A small robot's rotor wipes paper scraps rearward off the floor. This part guides them up into the bin and stops them sliding out again.

- Datum: the rotor's axis, 32 mm above the ground; angles run rearward from straight down.
- Rotor: its wiper reaches 32.5 mm, moves at 1.1 m/s and must touch this part's surface. In a jam it can push with 6.5 N.
- Bin walls: 122 mm apart.
- Bin floor: top face 20 mm below the axis, front edge 26.3 mm behind it.
- Three ribs, 3 mm thick and 40 mm apart, can back the part from below.
- A thin flexible film will bridge from the ground to its front end, overlapping it by about 9 mm.
- The front end must clear the ground by at least 1.5 mm.
- Dry paper dust; 300 needed yearly.

The wiper's path sets the shape: an arc of 32.5 mm inside radius about the rotor's axis. A smooth sheet that takes a curve is needed, so this is 0.5 mm PET, laser-cut flat, clamped round a former, heated to 90 °C and cooled there. The ribs then hold the arc.

The arc starts at 25°, where the sheet's underside is 32 - 33 cos 25° = 2.1 mm above the ground. Started at 10°, it would cut into the ground.

It ends at 55°, just above the bin floor's edge, and runs on straight for 9 mm as a sill. The sill's top is 20.7 mm above the ground and 8.7 mm above the bin floor, which keeps scraps below that height from sliding back.

At 121.8 mm wide it leaves 0.1 mm at each wall, so little paper can slip past its ends.

CAD program (FreeCAD, mm):

```python
"""Ramp. The pad carries scraps up the scoop and throws them over the sill. The origin lies under the sill's foot.
Drawn with the sill level and rearward along +y; the rotor's axis runs along x, 33 mm above the origin. In the robot the part is turned 55° about that axis, so that the sill rises rearward."""

import math
import FreeCAD as App
import Part
from FreeCAD import Vector

PLY = 3
FILM = 0.5
PLAY = 0.2  # between the bin's walls, both ends together
BOX_W = 128
INNER = BOX_W - 2 * PLY
ROTOR_Z = 32
PAD_PRESS = 0.5
PAD_REACH = ROTOR_Z + PAD_PRESS
RAMP_W, SCOOP_R, SCOOP_FROM, SCOOP_TO, SILL_L = INNER - PLAY, PAD_REACH, 25, 55, 9


def scoop_point(r, degrees):
    """Point at radius r from the rotor's axis, turned forward from straight below it."""
    a = math.radians(degrees)
    return Vector(-RAMP_W / 2, -r * math.sin(a), FILM + SCOOP_R - r * math.cos(a))


sweep = SCOOP_TO - SCOOP_FROM
inner = [scoop_point(SCOOP_R, a) for a in (0, sweep / 2, sweep)]
outer = [scoop_point(SCOOP_R + FILM, a) for a in (sweep, sweep / 2, 0)]
sill_bottom = Vector(-RAMP_W / 2, SILL_L, 0)
sill_top = Vector(-RAMP_W / 2, SILL_L, FILM)

profile = Part.Wire([
    Part.Arc(*outer).toShape(),
    Part.LineSegment(outer[-1], sill_bottom).toShape(),
    Part.LineSegment(sill_bottom, sill_top).toShape(),
    Part.LineSegment(sill_top, inner[0]).toShape(),
    Part.Arc(*inner).toShape(),
    Part.LineSegment(inner[-1], outer[0]).toShape(),
])
ramp = Part.Face(profile).extrude(Vector(RAMP_W, 0, 0))

result = ramp
Part.show(result)
```
